Inside the outer right wing of a drone, a frame supports the skins and the aileron. In mm, x outboard from the aircraft's centre, y aft of the root's leading edge, z above the chord plane: it fills the wing between a foam core at x 780 and the tip at x 1099.5, where the chord falls from 174 to 144. The spar's axis is at y 74, z 7.8; a 14 mm tube ends at x 790, and a 9.9 mm one goes on to x 990. The aileron's hinge line runs from x 788, y 162.8 to x 1164, y 148.1. The frame holds 2 mm pins at its inner end and 151 along it. A servo, 30 x 30 x 10, works a horn 22 along the hinge, its shaft 62 ahead, with up to 54 N. The 0.5 mm ABS skins, strained by 0.35%, must not buckle. Servo and tip-light wires pass through. 120 are needed yearly.

The hinges, the servo and the spar must stay in line, so they share one sintered PA12 frame. A built-up one would have over ten pieces to align.

A rib 7 mm thick at the inner end holds the hinge pin next to the horn, where the servo's 54 N arrives. Its bore is 2.05 mm, reamed, to keep free play out of the aileron. The middle hinge is a knuckle 5 mm wide with a looser 2.25 bore, so that it can't bind. One of the six thin ribs, each 1.2 thick, stands right at that knuckle and takes its load to the spar.

A 1.2 mm web follows the spar, and a sleeve grips the thinner tube. Stringers at a 16 mm pitch leave 15 of skin free, which buckles at 3.75 (0.5/15)² = 0.42%, above 0.35%. The pitch alone would leave two strips wider: 17 at the inner rib, between the last stringer and the web ahead of the hinge, and 20 behind the nose in the outermost bay. Flat skin that wide buckles at 0.32% and 0.23%. So the innermost bay has one more stringer under each skin at y 147, and the outermost bay one at y 47, which leave at most 10 free beside them.

The servo's pocket opens downward, in a block that lies flush with the lower surface. Beyond the tube's end a 6 mm hole lets powder and glue out.

The model, in FreeCAD:

```python
"""Right aileron frame. It is drawn as the left one and then mirrored, so outboard is -x in the result."""

import math
import FreeCAD as App
import Part
from FreeCAD import Vector

BOND = 0.1
ROOT_X = 84
ROOT_CHORD, LEAD_SWEEP, TRAIL_SWEEP = 238, 2, 3.3
WING_FOIL = ((0, 2.1, 4.4, 6.4, 8.1, 9.2, 9.5, 9, 7.3, 4.2, 0), (0, 1.4, 2.2, 2.6, 2.7, 2.6, 2.3, 1.85, 1.3, 0.7, 0), 0.9)
SKIN = 0.5
CORE = SKIN + BOND  # cores and ribs lie this far under the outer surface
ROUTED_R = 3.5  # inside corners of the skins
SPAR_Y = 74
SPAR_Z = 7.8
SPAR_D = 14
LINER_BORE = 10
TIP_SPAR_D = LINER_BORE - 0.1  # bought ground to go into it
SPAR_END = 790
TIP_SPAR_X = (740, 990)
STRINGER_T = 1
STRINGER_Y = range(26, 160, 16)
END_STRINGER_Y = (147, 47)  # they divide the wide strips ahead of the hinge's web in the first bay, and behind the nose in the last
NOSE_STRIP = 3.5
WIRE_Y, WIRE_Z = 110, 5  # the cable way through the ribs
AILERON_X = (788, 1164)
AILERON_SHARE = 0.8
KNUCKLE = (148.5, 153.5)
FRAME_RIBS, FRAME_WEB = (780, 848, 894, 941, 992, 1045, 1099.5), 1.2  # the aileron's frame, whose fourth rib takes the knuckle's load to the spar
FRAME_X = (FRAME_RIBS[0], FRAME_RIBS[-1])
SERVO, SERVO_SHAFT, SERVO_X, SERVO_LUGS = (30, 30, 10), 6, 5, 36
LUG_Z = 0.6
SERVO_PLUG_Y = 10
SERVO_WAY = 7
PUSHROD = 62
LIGHT_WAY = -PUSHROD - 17.5  # the tip light's wires pass between spar and servo
HINGE_PIN = 2
HINGE_PLAY = 0.05
PILOT = 1.75
SIDES = (1, -1)  # left, right


def tan(degrees):
    return math.tan(math.radians(degrees))


def faired(rows, at):
    """The row at `at` on natural cubic splines through the rows."""
    t = [r[0] for r in rows]
    h = [b - a for a, b in zip(t, t[1:])]
    k = min(max(sum(1 for v in t if v <= at) - 1, 0), len(h) - 1)
    out = [at]
    for v in list(zip(*rows))[1:]:
        c, d, bend = [0], [0], [0] * len(t)
        for i in range(1, len(h)):
            pivot = 2 * (h[i - 1] + h[i]) - h[i - 1] * c[-1]
            c.append(h[i] / pivot)
            d.append((6 * ((v[i + 1] - v[i]) / h[i] - (v[i] - v[i - 1]) / h[i - 1]) - h[i - 1] * d[-1]) / pivot)
        for i in range(len(h) - 1, 0, -1):
            bend[i] = d[i] - c[i] * bend[i + 1]
        b = (at - t[k]) / h[k]
        out.append((1 - b) * v[k] + b * v[k + 1] + (((1 - b) ** 3 - 1 + b) * bend[k] + (b ** 3 - b) * bend[k + 1]) * h[k] ** 2 / 6)
    return out


def steps(a, b, count):
    return [a + (b - a) * k / count for k in range(count + 1)]


def foil_point(foil, u, chord, inset=0):
    """A point (along, up) of an aerofoil; u runs from -1 under the trailing edge round the nose to 1 above it."""
    upper, lower, tail = foil
    rows = [(k / 10, upper[k] if k > 0 else -lower[-k]) for k in range(-10, 11)]

    def on(w):
        return Vector(chord * w * w, faired(rows, w)[1] * chord / 100 + tail * w * abs(w), 0)

    along = on(u + 0.001) - on(u - 0.001)
    along.normalize()
    point = on(u) + Vector(along.y, -along.x, 0) * inset
    return point.x, point.y


def lead(x):
    return (x - ROOT_X) * tan(LEAD_SWEEP)


def trail(x):
    return ROOT_CHORD - (x - ROOT_X) * tan(TRAIL_SWEEP)


def wing_z(x, y, side=1):
    """Height of the wing's upper (1) or lower (-1) surface over the chord plane."""
    chord = trail(x) - lead(x)
    return foil_point(WING_FOIL, side * math.sqrt((y - lead(x)) / chord), chord)[1]


def wing_wire(x, inset=0, end=1, count=20):
    """An aerofoil section, cut off square at the share `end` of its chord."""
    chord = trail(x) - lead(x)
    spots = [foil_point(WING_FOIL, u, chord, inset) for u in steps(-math.sqrt(end), math.sqrt(end), count)]
    points = [Vector(x, lead(x) + a, b) for a, b in spots]
    curve = Part.BSplineCurve()
    curve.interpolate(Points=points, Parameters=[float(k) for k in range(count + 1)])
    return Part.Wire([curve.toShape(), Part.LineSegment(points[-1], points[0]).toShape()])


def wing(x0, x1, inset=0, end=1):
    return Part.makeLoft([wing_wire(x, inset, end) for x in (x0, x1)], True, True)


def block(x, y, z):
    """A box between two values on each axis."""
    return Part.makeBox(*(abs(b - a) for a, b in (x, y, z)), Vector(min(x), min(y), min(z)))


def post(a, b, d):
    """A round boss or bore from a to b."""
    a, b = Vector(*a), Vector(*b)
    axis = b - a
    return Part.makeCylinder(d / 2, axis.Length, a, axis)


def fused(shapes):
    return shapes[0].multiFuse(shapes[1:]).removeSplitter()


def placed(frame, shape):
    return shape.transformed(frame.toMatrix())


def upright(points, radius, z0, z1):
    """A plan outline with rounded corners, raised from z0 to z1."""
    corners = [Vector(p.x, p.y, z0) for p in points]
    solid = Part.Face(Part.makePolygon(corners + corners[:1])).extrude(Vector(0, 0, z1 - z0))
    return solid.makeFillet(radius, [e for e in solid.Edges if e.BoundBox.ZLength > (z1 - z0) / 2])


def spot(frame, *point):
    return frame.multVec(Vector(*point))


def hinge_point(x):
    y = lead(x) + AILERON_SHARE * (trail(x) - lead(x))
    return Vector(x, y, (wing_z(x, y) + wing_z(x, y, -1)) / 2)


def aileron_frame():
    """In the wing: x along the hinge toward the left, from the aileron's inner end; y aft."""
    a, b = map(hinge_point, AILERON_X)
    along = b - a
    along.normalize()
    up = along.cross(Vector(0, 1, 0))
    up.normalize()
    return App.Placement(a, App.Rotation(along, up.cross(along), up, "ZXY"))


def cover_frame():
    return App.Placement(Vector(SERVO_X + SERVO[0] / 2, SERVO[1] / 2 - SERVO_SHAFT - PUSHROD, 0), App.Rotation())


AILERON_L = (hinge_point(AILERON_X[1]) - hinge_point(AILERON_X[0])).Length
AILERON_HORN = 22  # from the inner end


def servo_surround(top=20):
    """The material round a servo, in its linkage's frame."""
    return placed(cover_frame(), block((-SERVO[0] / 2 - 10.5, SERVO[0] / 2 + 2.5), (-24.5, 24.5), (-20, top)))


def servo_pocket():
    """The room for a servo, its cover, its arm and its lead."""
    x, y, z = SERVO[0] / 2, SERVO[1] / 2, SERVO[2] / 2
    room = [
        block((-x - 0.3, x + 0.3), (-y - 0.3, y + 0.3), (-z - 0.2, z + 0.2)),
        block((-x - 1.2, x + 1.2), (-22.7, 22.7), (-15, -z - 0.1)),
        block((-x - 0.3, x + 0.3), (-21.8, 21.8), (-15, LUG_Z)),
    ]
    for end in SIDES:
        room.append(post((0, end * SERVO_LUGS / 2, 0), (0, end * SERVO_LUGS / 2, 5.7), PILOT))
    room.append(post((0, SERVO_PLUG_Y, 0), (-27, SERVO_PLUG_Y, 0), SERVO_WAY))
    room.append(block((0, -x - 1.2), (SERVO_PLUG_Y - 3, SERVO_PLUG_Y + 3), (-15, 0)))  # the lead follows the servo out
    room = [placed(cover_frame(), shape) for shape in room]
    room.append(block((-3.5, SERVO_X), (-PUSHROD - 8.5, -PUSHROD + 8.5), (-15, 4.2)))
    return fused(room)


def servo_outline(link):
    middle = link * cover_frame()
    return [spot(middle, x - 4, y, 0) for x, y in ((-21, -24), (21, -24), (21, 24), (-21, 24))]


def rib_holes(x):
    """Lightening holes and the cable way: (y, z, d)."""
    places = (lead(x) + 0.55 * (SPAR_Y - 8 - lead(x)), WIRE_Y, WIRE_Y + 22)
    return [(y, (wing_z(x, y) + wing_z(x, y, -1)) / 2, round(wing_z(x, y) - wing_z(x, y, -1) - 9)) for y in places]


def stringers(x, places, depth):
    """Thin webs along the span, under the upper (1) and over the lower (-1) skin; the wing's inside trims them."""
    return [
        block(x, (y - STRINGER_T / 2, y + STRINGER_T / 2), (wing_z(x[1], y, face) - face * (CORE + depth), face * 40))
        for y in places
        for face in SIDES
    ]


def nose_strip(x):
    """It backs the seam between the two skins."""
    frame = App.Placement(Vector(x[0], lead(x[0]), 0), App.Rotation(Vector(0, 0, 1), LEAD_SWEEP))
    return placed(frame, block((-1, x[1] - x[0] + 2), (-1, NOSE_STRIP), (-20, 20)))


def make_left_aileron_frame():
    hinge = aileron_frame()
    link = hinge * App.Placement(Vector(AILERON_HORN, 0, 0), App.Rotation())

    webs = [
        block((FRAME_X[0] - 1, AILERON_X[0] - 1), (0, 250), (-20, 30)),
        block((FRAME_X[0], SPAR_END + 3), (SPAR_Y - 9, SPAR_Y + 9), (-20, 30)),
        post((SPAR_END, SPAR_Y, SPAR_Z), (TIP_SPAR_X[1] + 2, SPAR_Y, SPAR_Z), LINER_BORE + 1.8),
        block((FRAME_X[0], FRAME_X[1] + 1), (SPAR_Y - FRAME_WEB / 2, SPAR_Y + FRAME_WEB / 2), (-20, 30)),
        nose_strip(FRAME_X),
    ]
    for inner, x in zip(FRAME_RIBS, FRAME_RIBS[1:]):
        webs.append(block((x - FRAME_WEB, x), (0, hinge_point(x).y - 6.5), (-20, 30)))
        places = [y for y in STRINGER_Y if lead(x) + 8 < y < hinge_point(x).y - 8]
        webs += stringers((inner, x), places, 3 if inner == FRAME_X[0] else 4)
    webs += stringers(FRAME_RIBS[:2], END_STRINGER_Y[:1], 3)  # the servo's wires pass between these two
    webs += stringers(FRAME_RIBS[-2:], END_STRINGER_Y[1:], 4)
    webs += [
        placed(hinge, block((-2, AILERON_L), (-7.2, -5.6), (-20, 20))),
        placed(hinge, block(KNUCKLE, (-7, 0), (-1.2, 1.2))),
        placed(hinge, post((KNUCKLE[0], 0, 0), (KNUCKLE[1], 0, 0), 4.8)),
        placed(link, servo_surround(6.6)),
    ]

    # fills the lower skin's window
    flush = wing(*FRAME_X).common(upright(servo_outline(link), ROUTED_R, -10, 1))

    holes = [
        post((FRAME_X[0] - 1, SPAR_Y, SPAR_Z - 0.1), (SPAR_END + 0.5, SPAR_Y, SPAR_Z - 0.1), SPAR_D + 0.4),
        post((SPAR_END, SPAR_Y, SPAR_Z), (TIP_SPAR_X[1] + 0.5, SPAR_Y, SPAR_Z), TIP_SPAR_D + 0.3),
        post((TIP_SPAR_X[1], SPAR_Y, SPAR_Z), (TIP_SPAR_X[1] + 6, SPAR_Y, SPAR_Z), 6),  # powder and glue come out here
    ]
    for x in FRAME_RIBS[2:]:
        holes.append(post((x - 3, WIRE_Y, WIRE_Z), (x + 2, WIRE_Y, WIRE_Z), 7))
    for y, z, d in rib_holes(FRAME_X[0]):
        holes.append(post((FRAME_X[0] - 1, y, z), (AILERON_X[0], y, z), d))
    holes.append(post(spot(link, -10, LIGHT_WAY, 3), spot(link, 45, LIGHT_WAY, 3), 3))
    for a, b, play in ((-10, 1, HINGE_PLAY), (KNUCKLE[0] - 1, KNUCKLE[1] + 1, 0.25)):
        holes.append(post(spot(hinge, a, 0, 0), spot(hinge, b, 0, 0), HINGE_PIN + play))
    holes.append(placed(link, servo_pocket()))

    frame = wing(*FRAME_X, CORE, 0.88).common(fused(webs))
    return frame.fuse(flush).removeSplitter().cut(fused(holes))


piece = make_left_aileron_frame()

result = piece.mirror(Vector(0, 0, 0), Vector(1, 0, 0))
Part.show(result)
```
